- Hinge pin for the two outer joints of each finger on a robot hand; 3,000 a year.
- Datum: middle of the joint, along its axis.
- The fork's slot is 8.4 mm wide. Each ear has a 3.0 mm hole and a round recess, 4.4 mm across, whose floor lies 5.55 mm from the middle.
- A bronze bush with a 2 mm bore turns on the pin, from -4.1 to 4.1 mm.
- On the + side a slotted nut closes the joint: M2 x 0.4, its neck entering the ear by 1.3 mm, its slot's floor at 6.25 mm.
- Nothing can hold the pin from outside while the nut is turned.
- Across the pin: up to 320 N, from cord, link and grip together.

Since no tool can hold the pin, the ear has to. Under the head is a neck of 3.02 mm, pressed into the 3.0 mm hole, so the pin stays put when the nut is tightened. The neck is 1.3 mm long and ends just inside the ear.

From there to 3.75 mm runs a 1.96 mm shank, a loose fit in the bush. The M2 thread follows without an undercut, and ends at 6.25 mm, level with the floor of the nut's slot, so the screwdriver does not meet it.

Each ear takes 160 N. In shear that is 53 MPa on the shank and about 90 MPa on the thread's core. Bending asks more: from the ear's middle to the bush's end is about 0.8 mm, and 160 N x 0.8 mm = 128 N mm, which is about 380 MPa on the thread's 1.51 mm core. That is why I use 42CrMo4, quenched and tempered to a yield point of 900 MPa, and not a soft free-cutting steel. The head is 4.2 mm across and 1.1 mm high, and sits in the ear's recess. The whole pin is turned from bar in one go and blackened.

The part in build123d (millimetres):

```python
"""Joint pin."""

import math
from build123d import *

PIN_D = 2
PIN_PLAY = 0.04
PIN_THREAD = 2
RUN_OUT = 0.5
PRESS = 0.02
HEAD_D = 4.2
HEAD_H = 1.1
GRIP = 11.1
NECK_D = 3
NECK_L = 1.3
PIN_TIP = GRIP / 2 + 0.7
ADD = Mode.ADD


def outline(corners):
    """A face through corners (u, v) or (u, v, radius)."""
    points, turns = [Vector(c[0], c[1]) for c in corners], []
    for k, p in enumerate(points):
        a, b = (points[k - 1] - p).normalized(), (points[(k + 1) % len(points)] - p).normalized()
        radius, half = corners[k][2] if len(corners[k]) > 2 else 0, math.radians(a.get_angle(b)) / 2
        reach = radius / math.tan(half)
        turns.append((p + a * reach, p + (a + b).normalized() * (radius / math.sin(half) - radius), p + b * reach) if radius else (p, None, p))
    edges = []
    for (start, middle, end), following in zip(turns, turns[1:] + turns[:1]):
        edges += [Edge.make_three_point_arc(start, middle, end)] if middle else []
        edges += [Edge.make_line(end, following[0])] if (end - following[0]).length > 1e-6 else []
    face = Face(Wire(edges))
    return face if face.normal_at().Z > 0 else -face


def turned(profile, mode=ADD, at=Location(), solid=True):
    """Revolves (radius, z) about z; a solid profile is closed along the axis."""
    corners = [(0, profile[0][1]), *profile, (0, profile[-1][1])] if solid else profile
    corners = [c for c, before in zip(corners, corners[-1:] + corners) if c[:2] != before[:2]]
    return revolve(outline(corners).moved(at * Plane.XZ.location), Axis.Z.located(at), mode=mode)


SHANK_R = (PIN_D - PIN_PLAY) / 2
TIGHT_NECK_R = (NECK_D + PRESS) / 2
JOINT_SHANK = GRIP / 2 - NECK_L - RUN_OUT
JOINT_PIN = [(HEAD_D / 2 - 0.2, -GRIP / 2 - HEAD_H), (HEAD_D / 2, 0.2 - GRIP / 2 - HEAD_H), (HEAD_D / 2, -GRIP / 2), (TIGHT_NECK_R, -GRIP / 2), (TIGHT_NECK_R, NECK_L - 0.15 - GRIP / 2),
             (TIGHT_NECK_R - 0.15, NECK_L - GRIP / 2), (SHANK_R, NECK_L - GRIP / 2), (SHANK_R, JOINT_SHANK), (PIN_THREAD / 2, JOINT_SHANK), (PIN_THREAD / 2, PIN_TIP - 0.25), (PIN_THREAD / 2 - 0.25, PIN_TIP)]

with BuildPart() as pin:
    turned(JOINT_PIN)

result = pin.part
```
